- Finger screw that tilts a laser mirror. Three stand at the corners of each of three mirror holders, 34 apart; a tenth clamps a lens barrel.
- The holder is aluminium, 10 thick, and is threaded to suit the screw. Its front stands 2 from a fixed face that the screw's tip pushes on.
- A lock ring 3 thick runs on the screw behind the holder.
- One corner tip must also locate the holder, in a 3.2 hole in the fixed face.
- Two springs press the holder towards the fixed face with about 29 N in all.
- The light travels up to 1.4 m after the mirror. The spot must be settable to about 1 mm by hand.
- Screw heads 5.5 across stand 9.2 from the nearest adjuster's axis.
- On the lens barrel, the underside of the machine's cross beam lies 8 above the screw's axis.
- 3,000 a year.

The pitch decides how fine the setting is. With M4 x 0.35, one turn tilts the mirror by 0.35 / 34 = 10 mrad and the light by twice that, 29 mm at 1.4 m. A turn of 10 degrees moves the spot 0.8 mm, which fingers can manage. The standard 0.7 pitch would double it.

The shank is 22 long. Holder, gap and lock ring take 15, which leaves 7 under the head to turn and lock it. The tip is a 45-degree cone from 4 down to 2.4. In the 3.2 hole it sinks 0.4 and centres itself; on a flat face the small end simply bears.

The head is 10 across and 6 long, knurled for grip. It clears the neighbouring screw heads by 9.2 - 5 - 2.75 = 1.45 and passes 3 under the beam. Free-cutting brass turns cleanly at so fine a pitch and runs smoothly in aluminium. Each screw is turned complete from 10 mm bar.

CAD program (build123d, mm):

```python
"""Adjuster."""

from build123d import *

ADJUSTER_L = 22
KNURL_D = 10


def outline(points, radii=()):
    """A polygon, with a radius at each corner that has one."""
    turn = sum(a[0] * b[1] - a[1] * b[0] for a, b in zip(points, [*points[1:], points[0]]))
    with BuildSketch() as shape:
        Polygon(*(points if turn > 0 else points[::-1]), align=None)
        for point, radius in zip(points, radii):
            if radius:
                fillet(shape.vertices().sort_by_distance((*point, 0))[0], radius)
    return shape.sketch


def turned(*points):
    """A half section, radius and height, ready to revolve about z."""
    return Plane.XZ * outline(points)


ADJUSTER = [(1.2, 0), (2, 0.8), (2, ADJUSTER_L), (KNURL_D / 2 - 0.3, ADJUSTER_L), (KNURL_D / 2, ADJUSTER_L + 0.3), (KNURL_D / 2, ADJUSTER_L + 5.7), (KNURL_D / 2 - 0.3, ADJUSTER_L + 6)]

with BuildPart() as screw:
    revolve(turned((0, 0), *ADJUSTER, (0, ADJUSTER[-1][1])), Axis.Z)

result = screw.part
```
